Please design a small holder that keeps the lower end of a cable tube beside a polished steel rod. The rod is 30 mm in diameter. The tube is 24 mm in diameter and parallel to it, offset 24 mm one way and 17 mm at right angles. The tube must be able to slide in during assembly, after the holder is on the rod. A clamp 355 mm further up the rod is then glued to the tube and keeps it from sliding.

The holder must stay where it is set along the rod, carry its share of a 0.3 kg tube and a 6 mm light guide, and leave no marks. It must not cover more than 25 mm of the rod's length. Staff wipe it with disinfectant. One per stand, 200 a year.

Two parallel bores and a grip on the rod fit in one printed PA12 piece, and 200 a year do not need a mould. It is smoothed and dyed, and the nylon does not scratch the rod.

The collar is 20 mm long with 4 mm walls. The rod's bore is 30.1 mm. A 2 mm slit runs through that side between two ears, and an M4 screw draws it shut, so the clip holds anywhere on the rod.

The tube's eye is 24.2 mm and has no slit, so tightening the screw leaves the tube free to slide. A printed bore of this size can come out 0.3 mm small, which is more than the eye's 0.2 mm of play, and the tube would then not go in. The eye is therefore reamed to 24.2 mm after smoothing, with an adjustable hand reamer. The rod's bore needs no reaming, as its slit lets it spring open. The axes are √(24² + 17²) = 29.4 mm apart, which leaves 2.3 mm of nylon between the bores. The outer edges of the collar and the eye are rounded by 2 mm for wiping. Those of the ears' end faces are rounded by 1 mm, as square ones would catch the cloth.

The model, in CadQuery:

```python
"""Hose clip."""

import math
import cadquery as cq


def polar(radius, angle, centre=(0, 0)):
    return centre[0] + radius * math.cos(math.radians(angle)), centre[1] + radius * math.sin(math.radians(angle))


CLEAR = {3: 3.4, 4: 4.5, 5: 5.5, 6: 6.6, 8: 9, 10: 11}  # ISO 273 clearance holes
ROD_D = 30
GUIDE_AT = (-24, -17)
GUIDE_D = 24

length = 20
wall = 4
ear_height = min(length - 6, 30)

# rounded before they join the collar
ears = (
    cq.Workplane("XY", origin=(0, ROD_D / 2, 0))
    .box(16, wall + 11, ear_height, centered=(True, False, True))
    .edges("|Z")
    .fillet(2)
    .faces("|Z")
    .edges()
    .fillet(1)
)

# the collar's outline is a belt round the rod and the guide
rod_r = ROD_D / 2 + wall
guide_r = GUIDE_D / 2 + wall
heading = math.degrees(math.atan2(GUIDE_AT[1], GUIDE_AT[0]))
spread = math.degrees(math.acos((rod_r - guide_r) / math.hypot(*GUIDE_AT)))

part = (
    cq.Workplane("XY", origin=(0, 0, -length / 2))
    .moveTo(*polar(rod_r, heading - spread))
    .lineTo(*polar(guide_r, heading - spread, GUIDE_AT))
    .threePointArc(polar(guide_r, heading, GUIDE_AT), polar(guide_r, heading + spread, GUIDE_AT))
    .lineTo(*polar(rod_r, heading + spread))
    .threePointArc(polar(rod_r, heading + 180), polar(rod_r, heading - spread))
    .close()
    .extrude(length)
    .faces("|Z")
    .edges()
    .fillet(wall / 2)
    .union(ears)
)

rod_bore = cq.Workplane("XY").circle((ROD_D + 0.1) / 2).extrude(length / 2, both=True)
# reamed to this size after smoothing
guide_bore = cq.Workplane("XY").center(*GUIDE_AT).circle((GUIDE_D + 0.2) / 2).extrude(length / 2, both=True)
slit = cq.Workplane("XY").box(2, 50, length, centered=(True, False, True))
screw_hole = cq.Workplane("YZ").center(ROD_D / 2 + wall + 5, 0).circle(CLEAR[4] / 2).extrude(8, both=True)

result = part.cut(rod_bore).cut(guide_bore).cut(slit).cut(screw_hole)
```
